Six of these per arm, 900 a year: a housing that holds one pivot bearing in the side wall of a hollow section.

The wall is 6 or 8 mm thick and bored 58.05. Two M8 threads lie 38 to each side of the axis, and the screws are 12 long. The bearing is a sealed spherical roller type, 25 x 52 x 23, and its inner face must lie 12 mm inside the wall's outer face, where a support ring meets it. A 25 mm shaft end passes out through the housing. The worst pivot loads its bearing with 13 kN across the axis, in changing directions. Keep within 115 x 75 mm on the wall and 20 mm outside it. Fitters will take it off to change the bearing.

Thirteen kilonewtons across the axis would make two M8 screws slip, so a spigot carries the load and the screws only hold the housing on. The spigot is 58 across and 12 long, with 0.05 of play in the wall; on a 6 mm wall it bears with 13,000 / (58 x 6) = 37 MPa.

The bearing's seat is 51.97 across and 23 deep, so its middle falls within 0.5 mm of the wall's outer face. The load therefore hardly tips the housing. The spigot keeps 3 mm round the bearing, which is why I mill it from C45 and not from aluminium.

Outside the wall is a 14 mm flange, 100 x 62, round at the middle and drawn in to 12 mm radii at the screws. Counterbores 8.5 deep leave 5.5 under the heads, so that a 12 mm screw reaches 6.5 into the wall. Behind the bearing a 44 mm relief frees its inner ring, and a 27 mm hole passes the shaft.

The model, in build123d:

```python
"""Flange housing."""

import math
from build123d import *

CLEAR = {6: 6.6, 8: 9, 10: 11, 12: 13.5, 16: 17.5}
COUNTERBORE = {6: (11, 6.5), 8: (15, 8.5), 10: (18, 11), 12: (20, 13)}  # diameter, depth
ROLLER_D = 52
ROLLER_WIDTH = 23
ROLLER_SEAT = ROLLER_D - 0.03
HOUSING_R, HOUSING_END_R, HOUSING_SCREWS, HOUSING_T = 31, 12, 38, 14
SPIGOT_D = 58
SPIGOT_LENGTH = 12
HOUSING_RELIEF = 44
HOUSING_HOLE = 27
ON_FACE = (Align.CENTER, Align.CENTER, Align.MIN)
UP = (0, 0, 1)
DOWN = (0, 0, -1)
SIDES = (-1, 1)


def polar(radius, angle):
    return radius * math.cos(math.radians(angle)), radius * math.sin(math.radians(angle))


def drill(places, way, d, depth):
    """Holes from each place along way."""
    with Locations(*[Plane(p, z_dir=way) for p in places]):
        Cylinder(d / 2, depth, align=ON_FACE, mode=Mode.SUBTRACT)


def stud(places, way, d, length):
    with Locations(*[Plane(p, z_dir=way) for p in places]):
        Cylinder(d / 2, length, align=ON_FACE)


def rims(part, radius, z):
    """The round edges of that radius at height z."""
    return [e for e in part.edges().filter_by(GeomType.CIRCLE) if abs(e.radius - radius) < 1e-3 and abs(e.arc_center.Z - z) < 1e-3]


def bearing_pocket(part):
    """The bearing's seat in a spigot that hangs under z = 0, and the lead-ins of both."""
    chamfer(part.edges().group_by(Axis.Z)[0], 0.5)
    for d, depth in ((ROLLER_SEAT, ROLLER_WIDTH), (HOUSING_RELIEF, ROLLER_WIDTH + 1), (HOUSING_HOLE, SPIGOT_LENGTH + HOUSING_T)):
        drill([(0, 0, -SPIGOT_LENGTH)], UP, d, depth)
    chamfer(rims(part, ROLLER_SEAT / 2, -SPIGOT_LENGTH), 0.5)


angle = math.degrees(math.acos((HOUSING_R - HOUSING_END_R) / HOUSING_SCREWS))
waist, (dx, tip_y) = polar(HOUSING_R, angle), polar(HOUSING_END_R, angle)
tip = (HOUSING_SCREWS + dx, tip_y)
with BuildPart() as housing:
    with BuildSketch():
        with BuildLine():
            ThreePointArc((tip[0], -tip[1]), (HOUSING_SCREWS + HOUSING_END_R, 0), tip)
            Line(tip, waist)
            ThreePointArc(waist, (0, HOUSING_R), (-waist[0], waist[1]))
            Line((-waist[0], waist[1]), (-tip[0], tip[1]))
            ThreePointArc((-tip[0], tip[1]), (-HOUSING_SCREWS - HOUSING_END_R, 0), (-tip[0], -tip[1]))
            Line((-tip[0], -tip[1]), (-waist[0], -waist[1]))
            ThreePointArc((-waist[0], -waist[1]), (0, -HOUSING_R), (waist[0], -waist[1]))
            Line((waist[0], -waist[1]), (tip[0], -tip[1]))
        make_face()
    extrude(amount=HOUSING_T)
    stud([(0, 0, 0)], DOWN, SPIGOT_D, SPIGOT_LENGTH)
    bearing_pocket(housing)
    screws = [(end * HOUSING_SCREWS, 0, HOUSING_T) for end in SIDES]
    drill(screws, DOWN, CLEAR[8], HOUSING_T)
    drill(screws, DOWN, *COUNTERBORE[8])

result = housing.part
```
